- Fills the windscreen and two side openings of a toy quadcopter's upper shell, from inside. It must look dark but pass 940 nm light to a receiver below.
- Datum: aircraft centre at the feet, nose −y, z up. All is mirrored in x.
- Canopy, 0.8 mm thick, the corners of its outlines rounded to 2 mm; outer half outlines: z 29.5: (0,−33)(6.6,−29.5)(13.6,−12.7)(6,31.5)(0,34.5); z 31.8: (0,−27.6)(5.5,−25.3)(12.1,−13.2)(4.6,28.8)(0,30.8). On planes that rise 5.5° toward the nose: z 35.4: (0,−18.8)(4.6,−17.8)(9,−13.6)(3.6,26.5)(0,28); z 36.6: (0,−16.2)(3.9,−15.4)(7.5,−12)(2.5,24)(0,25).
- Windscreen opening: (0,−27.3)(5.35,−25.1)(11.7,−13.3)(10.3,−7)(8.3,−1.5)(7.7,−1.5)(9.2,−13.7)(4.7,−18.05)(0,−19.05).
- Side openings, deck top about z 31.2: (13.3,−11)(14.3,−11)(20,−3.6)(20,2.6)(10.3,15.6)(9.1,15.6).
- Shell studs: 1.5 mm at (±23,0), shoulders at z 30.
- Circuit board: FR4, 0.8 mm thick, 13 mm wide at y −29, top at z 24.8; held by a screw at (0,−21) and resting on ribs at (±5,−34.5).
- Finger push on the windscreen: 30 N.
- 50,000 a year.

Three openings could take three panes, but one moulding needs one mould and one fitting step. Polycarbonate is tough, and a dark dye that passes 940 nm hides the inside; carbon black would blind the receiver.

A flange 1.1 mm thick lies against the stud shoulders at z 30. Its 1.7 mm holes clear the studs, whose ends can be melted over it. From the flange a liner follows the canopy's inside with a small gap. The windscreen rises from it into the opening with 0.1 mm of play and stays just below the outer skin.

The studs stand far behind the windscreen's front edge, so a push there would bend the flange. A 1.8 mm leg at (0,−28.9) ends 0.15 mm over the board and takes that push: 30 N on 2.2 mm² is 14 MPa, which polycarbonate bears easily. The board spans 13.5 mm there, from its screw to its ribs, and bends to about 70 MPa, well under the 300 MPa that FR4 bears. Ceramic capacitors crack in a board bent that far, so they stay out of this span.

The side panels carry slanted ribs 0.7 mm high. Pockets underneath bring the wall behind the ribs back to 1.1 mm. The middle is open under the canopy's roof, where no pane is needed.

The part in CadQuery (millimetres):

```python
"""Glazing. Windscreen and both ribbed panels in one dark moulding that passes infrared light."""

import math
import cadquery as cq

DRAFT = 1  # degrees, on the leg only
WALL = 0.8
CANOPY_FOOT = [(0, -33), (6.6, -29.5), (13.6, -12.7), (6, 31.5), (0, 34.5)]
CANOPY_SILL = [(0, -27.6), (5.5, -25.3), (12.1, -13.2), (4.6, 28.8), (0, 30.8)]
CANOPY_BROW = [(0, -18.8), (4.6, -17.8), (9, -13.6), (3.6, 26.5), (0, 28)]
CANOPY_ROOF = [(0, -16.2), (3.9, -15.4), (7.5, -12), (2.5, 24), (0, 25)]
FOOT_Z, SILL_Z, BROW_Z, ROOF_Z, ROOF_SLOPE = 29.5, 31.8, 35.4, 36.6, 5.5  # heights over the centre
CANOPY_CREASE = 2
SCREEN = [(0, -27.3), (5.35, -25.1), (11.7, -13.3), (10.3, -7), (8.3, -1.5), (7.7, -1.5), (9.2, -13.7), (4.7, -18.05), (0, -19.05)]
PANEL = [(13.3, -11), (14.3, -11), (20, -3.6), (20, 2.6), (10.3, 15.6), (9.1, 15.6)]
PANEL_Z, RIB_H, RIB_PITCH, RIB_COUNT, RIB_SWEEP = 30.9, 0.7, 3.4, 7, 15
GLAZING_WALL, GLAZING_Z, GLAZING_END = 1.1, 30, 1.5  # thickness of the flange and behind the panels' ribs, top of the flange, rear edge of the liner
GLAZING_SKIRT = [(0, -30.1), (5.7, -27.3), (12.4, -12.9), (10, GLAZING_END)]
GLAZING_PINS, GLAZING_PIN_D = [(-23, 0), (23, 0)], 1.5
GLAZING_LEG_Y, GLAZING_LEG_D = -28.9, 1.8  # under the windscreen's front edge
GLAZING_PLAY = 0.1
GLAZING_OPENING = [(0, -16.6), (3.8, -15.8), (7, -12.6), (5.6, GLAZING_END + 1)]  # under the canopy's roof
PANEL_POCKET = [(14.2, -8), (18.7, -3), (18.7, 2.2), (11.4, 12)]
BOARD_Z, BOARD_T = 24, 0.8
BOARD_BACK_Z = BOARD_Z + BOARD_T + 0.15  # where the leg ends, just over the board


def mirrored(half):
    """A whole outline from its right half."""
    return half + [(-p[0], *p[1:]) for p in reversed(half) if p[0]]


def lean(height, degrees=DRAFT):
    """How far a drafted wall moves over that height."""
    return abs(height) * math.tan(math.radians(degrees))


def prism(points, z0, z1, inset=0.0):
    """A polygon, drawn in by inset, raised from z0 to z1."""
    sketch = cq.Workplane("XY", origin=(0, 0, z0)).polyline(points).close()
    if inset:
        sketch = sketch.offset2D(-inset, "intersection")
    return sketch.extrude(z1 - z0)


def level_plane(z):
    return cq.Plane(origin=(0, 0, z), xDir=(1, 0, 0), normal=(0, 0, 1))


def roof_plane(z):
    slope = math.radians(ROOF_SLOPE)
    return cq.Plane(origin=(0, 0, z), xDir=(1, 0, 0), normal=(0, math.sin(slope), math.cos(slope)))


def canopy(depth):
    """The canopy's body, depth under its skin."""
    planes = level_plane(FOOT_Z - depth), level_plane(SILL_Z - depth), roof_plane(BROW_Z - depth), roof_plane(ROOF_Z - depth)
    inset = 0.7 * depth
    wires = []
    for plane, half in zip(planes, (CANOPY_FOOT, CANOPY_SILL, CANOPY_BROW, CANOPY_ROOF)):
        wire = cq.Wire.makePolygon([cq.Vector(*p) for p in mirrored(half)], close=True)
        wire = wire.offset2D(-inset, "intersection")[0]
        wire = wire.fillet2D(CANOPY_CREASE - inset, wire.Vertices())
        wires.append(wire.moved(cq.Location(plane)))
    return cq.Workplane(obj=cq.Solid.makeLoft(wires, True))


liner = WALL + 0.05
under = GLAZING_Z - GLAZING_WALL
ear = GLAZING_PINS[1][0] + 2.4

# ribbed panel on the right
panel = prism(PANEL, GLAZING_Z, PANEL_Z + RIB_H, GLAZING_PLAY)
groove = (
    cq.Workplane("YZ")
    .polyline([(-0.2, 0), (0.2, 0), (0.7, RIB_H + 0.1), (-1.3, RIB_H + 0.1)])
    .close()
    .extrude(12, both=True)
    .rotate((0, 0, 0), (0, 0, 1), RIB_SWEEP)
)
for k in range(RIB_COUNT):
    panel = panel.cut(groove.translate((15, PANEL[0][1] + (k + 1) * RIB_PITCH, PANEL_Z)))
pocket = prism(PANEL_POCKET, under, PANEL_Z - GLAZING_WALL)

# liner, windscreen, flange and panels
glazing = (
    canopy(liner)
    .intersect(prism(mirrored(GLAZING_SKIRT), under, ROOF_Z + 5))
    .union(canopy(0.3).intersect(prism(mirrored(SCREEN), GLAZING_Z + 0.3, ROOF_Z + 2, GLAZING_PLAY)))
    .union(prism(mirrored([(14, -11.6), (21, -3.2), (ear, -2), (ear, 2), (21, 2.6), (10.3, 16.2)]), under, GLAZING_Z))
    .union(panel)
    .union(panel.mirror("YZ"))
    .cut(pocket)
    .cut(pocket.mirror("YZ"))
)

# hollow under the canopy, and its openings
hollow = prism([(-20, -40), (20, -40), (20, GLAZING_END), (-20, GLAZING_END)], under, ROOF_Z + 5)
glazing = (
    glazing.cut(canopy(liner + GLAZING_WALL + 0.1).intersect(hollow))
    .cut(prism(mirrored([(9.6, GLAZING_END), (7.4, 17)]), under, GLAZING_Z))
    .cut(prism(mirrored(GLAZING_OPENING), under, ROOF_Z + 5))
)

pins = (
    cq.Workplane("XY", origin=(0, 0, under))
    .pushPoints(GLAZING_PINS)
    .circle(GLAZING_PIN_D / 2 + GLAZING_PLAY)
    .extrude(GLAZING_WALL)
)
glazing = glazing.cut(pins)

# a push on the windscreen sets this leg on the board, between its screw and its ribs
leg_h = under - BOARD_BACK_Z
leg = cq.Solid.makeCone(
    GLAZING_LEG_D / 2,
    GLAZING_LEG_D / 2 - lean(leg_h),
    leg_h,
    cq.Vector(0, GLAZING_LEG_Y, under),
    cq.Vector(0, 0, -1),
)
glazing = glazing.union(cq.Workplane(obj=leg))

result = glazing
```
